The rear panel of a robot's column is the one that comes off for service, held by a screw near each corner. Each screw needs an anchor behind the panel, and this is it. Take as datum the corner where the panel's inside face meets the horizontal surface at the column's end. An M5 screw fixes the anchor to that surface, 17 mm in from the panel. The panel's M4 screw comes in square to it, 16 mm from the surface. At the column's foot the surface lies below, at its head above; there it stops about 9 mm short of the panel, and the datum is where the two would meet. People press a stop button on the panel and pull at its hatch, so allow 30 N at each anchor, square to the panel. Nobody can reach behind the panel once it is on. The robots need 1,200 a year.

Two faces at right angles, each with one screw, make a plain angle bracket. It is laser cut from 2 mm DC01, bent once, drilled and powder coated. Being symmetric about its middle, it serves at the foot and, turned over, at the head.

The foot is 27 long with a 5.5 mm hole 17 from the panel's face; the upright is 24 high. Since nobody can hold a nut behind the panel, a clinch nut M4 sits in a 5.4 mm hole 16 from the surface.

A width of 18 leaves more than 6 mm of steel on each side of that hole. With 30 N at the nut, about 15 mm above the foot's middle plane, the foot bends with 450 N mm. Across the screw hole (18 − 5.5) × 2²/6 = 8.3 mm³ remain, which makes 54 MPa, so the tab won't take a set when someone hits the stop button.

The part in build123d (millimetres):

```python
"""Rear tab."""

import math
from build123d import *

CLEAT_DEEP = 27
CLEAT_HOLE = 17
TAB_RISE = 16
SHEET = 2
BEND_R = 2
CLINCH_D = 5.4
LOW = (Align.CENTER, Align.CENTER, Align.MIN)
CUT = Mode.SUBTRACT


def bearing(r, angle, z=0):
    """A point at that angle from -y, toward +x."""
    return Vector(r * math.sin(math.radians(angle)), -r * math.cos(math.radians(angle)), z)


def radial(angle, z, r=0):
    """A plane that faces away from the z axis at that angle from -y, toward +x; its y is up."""
    return Plane(bearing(r, angle, z), bearing(1, angle + 90), bearing(1, angle))


def rounds(d, z0, z1, places=((0, 0),), mode=Mode.ADD):
    """Upright cylinders at those places."""
    with Locations(*[(x, y, z0) for x, y in places]):
        Cylinder(d / 2, z1 - z0, align=LOW, mode=mode)


def studs(d, z0, z1, planes, mode=Mode.ADD):
    """Cylinders along the normals of those planes."""
    with Locations(*[p.offset(z0).location for p in planes]):
        Cylinder(d / 2, z1 - z0, align=LOW, mode=mode)


def bent(points, width, thickness=SHEET, radius=BEND_R):
    """A bent strip: its middle line in x and z, and its width about y = 0."""
    with BuildPart() as p:
        with BuildSketch(Plane.XZ):
            with BuildLine():
                FilletPolyline(*points, radius=radius + thickness / 2)
            trace(line_width=thickness)
        extrude(amount=width / 2, both=True)
    return p.part


TAB_LINE, TAB_W = [(-CLEAT_DEEP, SHEET / 2), (-SHEET / 2, SHEET / 2), (-SHEET / 2, TAB_RISE + 8)], 18

with BuildPart() as p:
    add(bent(TAB_LINE, TAB_W))
    rounds(5.5, -1, 3, [(-CLEAT_HOLE, 0)], CUT)
    studs(CLINCH_D, -3, 1, [radial(90, TAB_RISE)], CUT)

result = p.part
```
